The rod of a spring balancer pulls on a robot's lower arm through this pin. The rod's eye lies between two ears of the arm casting.

Measured inward from the near ear's machined face:

- Near ear: 0 to 41 mm, bored 56 mm, with four M8 threads on an 82 mm circle in a face 108 mm across.
- Eye: 45 to 99 mm, bored 58 mm right through, with flat faces 84 mm across. It holds two needle bearings without inner rings, for a 50 mm shaft, from 46 to 71 and from 73 to 98 mm.
- Far ear: from 103 mm, bored 50 mm to a depth of 123 mm. A 46 mm hole runs on through it.

The pull reaches 28 kN and never falls below 11 kN, and the arm swings through 140°. The pin has to be fitted from the near side, with the eye already in place, and must be removable after years of service. One per robot, 200 a year.

With an ear at each side the pin can rest at both ends, which keeps its bending low. It is 122 mm long under its cap and stands 19 mm deep in the far ear.

Taken as a point load midway in the eye, between the middles of the two seats, the pull gives 28 kN × 52 × 40.5 / 92.5 = 637 N m. On 50 mm that is 52 MPa at most.

One ground diameter, 50 h6, serves both bearings and the far ear. The needle bearings ask for h6, 49.984 to 50 mm; a journal of 49.96 mm, with the near seat's slip, would be 0.024 mm under the least that it allows. The arm's designer is asked to bore the far ear to 50 H7, 50 to 50.025 mm, so that the journal still slides in. The near seat is larger, 55.96 mm, so the journal passes through the near ear without scraping. The step between them lies 40 mm deep, 1 mm inside the near ear. Carried on to 0.5 mm short of the eye, it could not stop the eye: it is narrower than the 58 mm bore, and would slip in and press on the needle bearing's thin shell after 1.5 mm. The rod, guided in the balancer, keeps the eye near the middle, and the ears stop it after 4 mm either way. Against the near ear, the shell is still 2 mm from the step.

Needles on bare steel call for a hard surface: 16MnCr5, turned, case-hardened and ground. A 104 mm cap, 16 mm thick, takes four sunk M8 screws and closes the bore. The springs pull on the pin in every pose, with 11 kN at the least, and a freed rod would shoot back into the balancer. So before the pin is removed, a split steel collar is set round the rod, between the balancer and the eye, and the arm is raised until the collar carries the pull. The arm is then propped. Only now do the screws come out, and a fitter drives the pin out through the 46 mm hole behind.

The part in FreeCAD (millimetres):

```python
"""Crank pin. Z = 0 is the near ear's machined face and +Z points outward, so the brief's depths are negative here.
EAR_NEAR and DRUM_Y are the places of that face and of the eye's middle across the robot."""

import math
import FreeCAD as App
import Part
from FreeCAD import Vector


def polar(radius, angle):
    return (radius * math.cos(math.radians(angle)), radius * math.sin(math.radians(angle)))


def circle(count, diameter):
    """A bolt circle that straddles the X axis."""
    first = 180 / count
    return [polar(diameter / 2, first + 360 * k / count) for k in range(count)]


SLIP = 0.04
JOURNAL_FIT = 0.008  # off the diameter: the middle of h6 on 50, which the needles run on
CLEARANCE = {3: 3.4, 4: 4.5, 6: 6.6, 8: 9, 10: 11, 12: 13.5, 16: 17.5, 20: 22}
COUNTERBORE = {6: 11, 8: 15, 10: 18, 12: 20, 16: 26, 20: 34}
NEEDLE_BORE = 50
DRUM_Y = -110
EAR_NEAR, EAR_GAP = -182, 31  # the near ear's face, and half the gap between the ears
CRANK_SEAT, CRANK_CAP = 56, 104
CRANK_SCREWS = circle(4, 82)
CRANK_DEPTH = 122
CAP_THICK = 16

journal_r = (NEEDLE_BORE - JOURNAL_FIT) / 2
seat_r = (CRANK_SEAT - SLIP) / 2
cap_r = CRANK_CAP / 2
# The step ends 1 inside the near ear, where it cannot reach the eye's needle bearings
step_z = EAR_NEAR - DRUM_Y + EAR_GAP + 1
edge = 1.2
step_edge = min(edge, 0.4 * (seat_r - journal_r))

# The half section as (radius, z), with its outer corners chamfered
points = [
    (0, -CRANK_DEPTH),
    (journal_r - edge, -CRANK_DEPTH),
    (journal_r, -CRANK_DEPTH + edge),
    (journal_r, step_z),
    (seat_r - step_edge, step_z),
    (seat_r, step_z + step_edge),
    (seat_r, 0),
    (cap_r - edge, 0),
    (cap_r, edge),
    (cap_r, CAP_THICK - edge),
    (cap_r - edge, CAP_THICK),
    (0, CAP_THICK),
]
half_section = Part.Face(Part.makePolygon([Vector(r, 0, z) for r, z in points + points[:1]]))
piece = half_section.revolve(Vector(0, 0, 0), Vector(0, 0, 1), 360)

# Counterbored screw holes through the cap
sunk = 9
holes = []
for x, y in CRANK_SCREWS:
    holes.append(Part.makeCylinder(CLEARANCE[8] / 2, CAP_THICK - sunk + 1, Vector(x, y, -1)))
    holes.append(Part.makeCylinder(COUNTERBORE[8] / 2, sunk + 0.5, Vector(x, y, CAP_THICK - sunk)))

result = piece
for hole in holes:
    result = result.cut(hole)
result = result.removeSplitter()
Part.show(result)
```
